On a drone's landing gear, 18 mm rails meet the 20 mm legs at 116.8°, with both axes in one plane. Two halves, split on that plane, clamp each crossing; this is the half on the screw heads' side, and the other takes the threads of three 4.2 mm screws. The rail's end stops 17 mm short of the leg's axis, and it has a 6 mm cross hole, square to the plane, 34 mm from that axis.

The rails carry the full tank: up to 220 N per crossing in a 3 g landing, hung 32 mm to the side, so the rail also tries to turn with 7 N m. Spray, mud and sun reach it. Each aircraft has six crossings, which means 3000 of this half a year.

Clamping alone might let the rail creep round under 7 N m, so a peg moulded in each half enters its cross hole. Shared by two pegs that bear at about 8.3 mm radius, that is about 420 N each. On a 5.7 mm peg it makes 17 MPa of shear, which PA6-GF30 carries.

The half is injection moulded. Channels, peg and screw holes all face the split or run square to it, so a plain two-part mould does.

Walls over the tubes are 3 mm. The half stops 0.5 mm short of the split plane, so the screws squeeze the tubes before the halves can touch. It holds 70 mm of the leg and reaches 46 mm along the rail. Three 4.5 mm clearance holes pass a 4.5 mm flange: one behind the leg and one on each side of the rail.

The part in build123d (millimetres):

```python
"""Right tee half."""

import math
from build123d import *

UP = (Align.CENTER, Align.CENTER, Align.MIN)


def turned(x, y, angle):
    """The point (x, y), turned about the origin."""
    c, s = math.cos(math.radians(angle)), math.sin(math.radians(angle))
    return (x * c - y * s, x * s + y * c)


CLEAR = {3: 3.4, 4: 4.5, 5: 5.5}  # clearance holes
LEG_D = 20
LEG_KNEE = 424
LEG_SPLAY = 239
SKID_Z = 16
RAIL_D = 18
RAIL_WALL = 1.5
TEE_ANGLE = Vector(LEG_SPLAY, LEG_SPLAY, SKID_Z - LEG_KNEE).get_angle(Vector(-1, 0, 0))
TEE_WALL, TEE_GAP, TEE_FLANGE, TEE_HALF, TEE_REACH = 3, 0.5, 4.5, 30, 46
TEE_BOLTS = [(0, -17.5), turned(33, -16.5, TEE_ANGLE), turned(36, 16.5, TEE_ANGLE)]
TEE_PEG_AT, TEE_PEG_HOLE = 34, 6  # pegs keep the rail from turning under the tank's weight


def half_section(*points):
    """The outline (radius, z) of a round piece."""
    with BuildSketch(Plane.XZ) as section:
        Polygon(*points, align=None)
    return section.sketch


def boss(d, root, tip, draft=1.0):
    """A round boss or core pin on the z axis: d across at its tip, and wider toward its root."""
    grow = abs(tip - root) * math.tan(math.radians(draft))
    with BuildPart() as pin:
        revolve(half_section((0, root), (d / 2 + grow, root), (d / 2, tip), (0, tip)), Axis.Z)
    return pin.part


def rod_x(d, start, end, y=0, z=0):
    with BuildPart() as rod:
        with BuildSketch(Plane.YZ.offset(start)), Locations((y, z)):
            Circle(d / 2)
        extrude(amount=end - start)
    return rod.part


def tee_channels(grow=0.0, reach=2.0):
    """The leg along x, and the rail that meets it."""
    with BuildPart() as tubes:
        add(rod_x(LEG_D + 2 * grow, -TEE_HALF - 10 - reach, TEE_HALF + reach))
        add(rod_x(RAIL_D + 2 * grow, 0, TEE_REACH + reach), rotation=(0, 0, TEE_ANGLE))
    return tubes.part


def tee_half():
    back, side = -LEG_D / 2 - TEE_WALL - 1, RAIL_D / 2 + TEE_WALL + 10
    corners = [(-TEE_HALF - 10, back), (-14, back), (-7, back - 9), (7, back - 9), (14, back), (TEE_HALF, back), (TEE_HALF, -back),
               turned(TEE_REACH, -side, TEE_ANGLE), turned(TEE_REACH, side, TEE_ANGLE), (-TEE_HALF - 10, -back)]
    with BuildPart() as tee:
        add(tee_channels(TEE_WALL))
        with Locations((0, 0, TEE_GAP)):
            Box(3 * TEE_REACH, 3 * TEE_REACH, TEE_FLANGE, align=UP)
        with BuildSketch(Plane.XY.offset(TEE_GAP)) as plan:
            Polygon(*corners, align=None)
            fillet(plan.vertices(), 2)
        extrude(amount=LEG_D, taper=1.5, mode=Mode.INTERSECT)
        add(tee_channels(), mode=Mode.SUBTRACT)
        with Locations(turned(TEE_PEG_AT, 0, TEE_ANGLE)):
            add(boss(TEE_PEG_HOLE - 0.3, RAIL_D / 2 + 1, RAIL_D / 2 - RAIL_WALL - 1))
    return tee.part


with BuildPart() as tee:
    add(tee_half())
    with Locations(*TEE_BOLTS):
        Hole(CLEAR[4] / 2)

result = tee.part
```
